Job: hold the inner ends of three wheel axles on a tracked mower, and close the inner side of the channel in which the wheels run. Sizes in mm from the rear axle's centre, forward and up.

- Axles are M20 bolts: one at 0, 0; one 330 ahead at the same height; the front one slides from 622 to 670 ahead, 18 up, to tension the track.
- A horizontal flange, welded on from above, has its underside 71 up, from 17 to 660 ahead.
- At the two fixed axles, wheel spacers press on one face over a ring 29 outside; at the front axle, the flat arm of a fork does, 40 high. The axle nuts, 30 across flats, press on the other face. The nuts are tightened to 120 N m.
- The track's inner face passes 65 below the rear axle, and 83 from the front axle.
- One wheel may carry 1,500 N, half of it here.
- It works in mud. The yearly need is 800.

Every interface lies in one plane, so a flat plate does the job. It is laser cut from 4 mm S235, which welds readily to the flange.

The nut's clamping decides more than the wheel load. At 120 N m an M20 bolt pulls about 120 / (0.2 × 0.02) = 30 kN; on the spacer's ring, 29 mm outside and 20.5 inside, that is 91 MPa. The wheel's 750 N on a 20 mm bolt in 4 mm plate is only 9 MPa.

Holes of 20.5 mm take the fixed axles, and a slot of the same width gives the front one its 48 mm of travel. There a nut alone would bear only on the slot's two sides: its face, about 28 mm across, would meet some 87 mm² of plate beside the slot's broken edges, and 30 kN on that is 345 MPa, above the 235 MPa at which S235 yields. The nut would sink in and lose its grip. The axles' designer is therefore asked for two things at the front axle: a washer 37 mm outside and 3 mm thick under the nut, which meets some 339 mm² of plate and brings the pressure down to about 90 MPa, and a bolt 150 mm long instead of 140, which stands only 1 mm out of its lock nut without the washer. The plate has room for the washer, which reaches 18.5 mm from the axle's centre: the plate's edge is nowhere nearer than 38 mm. The lower edge runs 31 mm below the rear axle, well inside the track. Round corners, 44 mm at the nose, follow the track's curve and leave mud no sharp pocket. The top edge is straight where it meets the flange.

The model, in FreeCAD:

```python
"""Beam inner plate. Drawn flat, x forward and y up; the rear axle's centre is at x = -324, y = 89."""

import math

import FreeCAD as App
import Part
from FreeCAD import Vector

PLATE = 4
EDGE_BREAK = 0.3  # on the cut edges of sheet that a hand meets; the flat blanks are brushed to it
TRACK_T = 24
CORE_H = 5
ROLLER_R, IDLER_R = 65, 78
ROLLER_XS, IDLER_X = (-324, 6), 338
ROLLER_Z, IDLER_Z = TRACK_T + ROLLER_R, TRACK_T + CORE_H + IDLER_R
SPACER_BORE = 20.5
BEAM_TOP = 164
BEAM_LOW = 58
BEAM_REAR = -348
BEAM_WEB_REAR = -307
BEAM_NOSE = 384
SLOT_BACK = 40
SLOT_AHEAD = 8
UP = Vector(0, 0, 1)


def outline(*corners):
    """A face through corners (x, y), or (x, y, radius) where a corner is rounded."""
    points = [Vector(c[0], c[1], 0) for c in corners]
    bends = []
    for i, c in enumerate(corners):
        p = points[i]
        if len(c) == 2:
            bends.append((p, None, p))
            continue
        radius = c[2]
        back = (points[i - 1] - p).normalize()
        ahead = (points[(i + 1) % len(points)] - p).normalize()
        half = back.getAngle(ahead) / 2
        inward = (back + ahead).normalize()
        reach = radius / math.tan(half)
        middle = p + inward * (radius / math.sin(half) - radius)
        bends.append((p + back * reach, middle, p + ahead * reach))
    edges = []
    for (start, middle, end), following in zip(bends, bends[1:] + bends[:1]):
        if middle is not None:
            edges.append(Part.Arc(start, middle, end).toShape())
        edges.append(Part.LineSegment(end, following[0]).toShape())
    return Part.Face(Part.Wire(edges))


def break_edges(part):
    """Chamfers the outline and the windows of a piece of sheet, on both faces. Round holes lie under screws and nuts, and are drawn square"""
    edges = [e for e in part.Edges if e.BoundBox.ZLength < 0.01 and len(e.Vertexes) == 2]
    return part.makeChamfer(EDGE_BREAK, edges)


def slot(x1, x2, y, d):
    """A face with round ends about (x1, y) and (x2, y)."""
    r = d / 2
    return Part.Face(Part.Wire([
        Part.LineSegment(Vector(x1, y - r, 0), Vector(x2, y - r, 0)).toShape(),
        Part.Arc(Vector(x2, y - r, 0), Vector(x2 + r, y, 0), Vector(x2, y + r, 0)).toShape(),
        Part.LineSegment(Vector(x2, y + r, 0), Vector(x1, y + r, 0)).toShape(),
        Part.Arc(Vector(x1, y + r, 0), Vector(x1 - r, y, 0), Vector(x1, y - r, 0)).toShape(),
    ]))


def beam_wall(top):
    """The wall of a track beam, up to that height, with its two axle holes and the idler's slot."""
    wall = outline((BEAM_WEB_REAR, top), (BEAM_REAR, ROLLER_Z + 8, 15), (BEAM_REAR, BEAM_LOW, 15), (BEAM_NOSE, BEAM_LOW, 44), (BEAM_NOSE, top - 2, 44), (IDLER_X - 2, top - 2), (IDLER_X - 2, top)).extrude(UP * PLATE)
    for x in ROLLER_XS:
        wall = wall.cut(Part.makeCylinder(SPACER_BORE / 2, PLATE, Vector(x, ROLLER_Z, 0)))
    return wall.cut(slot(IDLER_X - SLOT_BACK, IDLER_X + SLOT_AHEAD, IDLER_Z, SPACER_BORE).extrude(UP * PLATE))


top = BEAM_TOP - PLATE
plate = break_edges(beam_wall(top))

# the chamfers stop square at the inner corner of the step in the top edge
corner = Part.makeBox(1, 1, PLATE, Vector(IDLER_X - 3, top - 3, 0))
result = plate.fuse(corner).removeSplitter()
Part.show(result)
```
